- Closes one long side of a mobile robot's welded chassis, between floor plate and rim.
- Datum: x = 0 on the robot's centreline, y = 0 at the drive axle, z = 0 on the floor plate's top.
- The floor plate's edge runs at x = 460 and y = ±465. The rim's underside is at z = 71.5.
- End skirts 4.8 mm thick, outer faces at x = 295, butt against the wall's ends at y = ±465.
- Two mast ties are welded to its inside at y = 110 and 280; each brings up to 0.7 kN.
- The drive wheel's outer face is at x = 442. Its M6 screws, on a 50 mm circle about z = 55.5, are tightened from outside.
- An M10 lock screw at y = −365, z = 51.5 also needs a key from outside.
- Transport straps hook in near both ends; the robot weighs 440 kg.
- From y = 290 to the rear, a rubber safety bumper hangs 18 mm outside the wall, with its underside at z = 50.5.
- On the robot's left, a service box stands on the floor plate 15 mm inside the wall, from y = 310 to 380.
- One part must serve both sides, turned half round.
- 2,000 a year.

The wall has to join two plates, turn both corners and let tools through. One strip of 4.76 mm S235, laser-cut and bent twice, does this without corner welds. It is 71.5 mm high, and its ends run in 170 mm to meet the skirts.

The inner face lies at x = 455.2, which leaves 13 mm beside the wheel. A tie's 0.7 kN over a 4.76 × 71.5 mm section is 2 MPa, so welding and handling set the thickness, not load.

A single 14 mm hole, 25 mm below the axle, is enough for all wheel screws, because each is turned to it. The lock screw's key needs an 18 mm hole at y = −365. Repeating it at +365 makes the part symmetric, so it fits either side. The straps have two 18 mm holes of their own, at y = ±420 and 24 mm lower, at z = 27.5. At the lock screw's height, the rear bumper would hide all but the lowest 8 mm of a hole, so a strap's hook couldn't go straight in. On the left, the service box also stands behind the wall from y = 310 to 380, too close for a hook to turn. The strap holes lie 14 mm below the bumper and clear the box by 31 mm. The wall is powder coated with the chassis after welding.

CAD program (CadQuery, mm):

```python
"""Side wall. Here z = 0 is on the ground, 44.53 below the floor plate's top."""

import cadquery as cq

T5 = 4.76
T8 = 7.94
T10 = 9.53
SIDES = (1, -1)
FLOOR_Z, SKIN_Z = 35, 124
FLOOR_TOP, RIM_Z = FLOOR_Z + T10, SKIN_Z - T8
HULL_X, HULL_Y, SKIRT_X = 460, 465, 295
WHEEL_D = 200
AXLE_Z = WHEEL_D / 2
WHEEL_PCD = 50
LOCK = (-365, 96)
STRAP = (420, 72)  # below the bumper and behind the service box


def block(length, width, radius):
    """A block from the wall's open side, with its two front corners rounded."""
    return (
        cq.Workplane("XY", origin=(SKIRT_X - T5, 0, FLOOR_TOP))
        .box(length, width, RIM_Z - FLOOR_TOP, centered=(False, True, False))
        .edges("|Z and >X")
        .fillet(radius)
    )


length = HULL_X - (SKIRT_X - T5)
wall = block(length, 2 * HULL_Y, 2 * T5).cut(block(length - T5, 2 * (HULL_Y - T5), T5))

front = cq.Workplane("YZ", origin=(HULL_X, 0, 0))
wall = (
    wall.copyWorkplane(front)
    .pushPoints([(s * y, z) for s in SIDES for y, z in (LOCK, STRAP)])
    .circle(18 / 2)
    .cutBlind(-T5)  # for the lock screw's key, and for lashing
)
wall = (
    wall.copyWorkplane(front)
    .pushPoints([(0, AXLE_Z - WHEEL_PCD / 2)])
    .circle(14 / 2)
    .cutBlind(-T5)  # each wheel screw is turned to this hole
)

result = wall
```
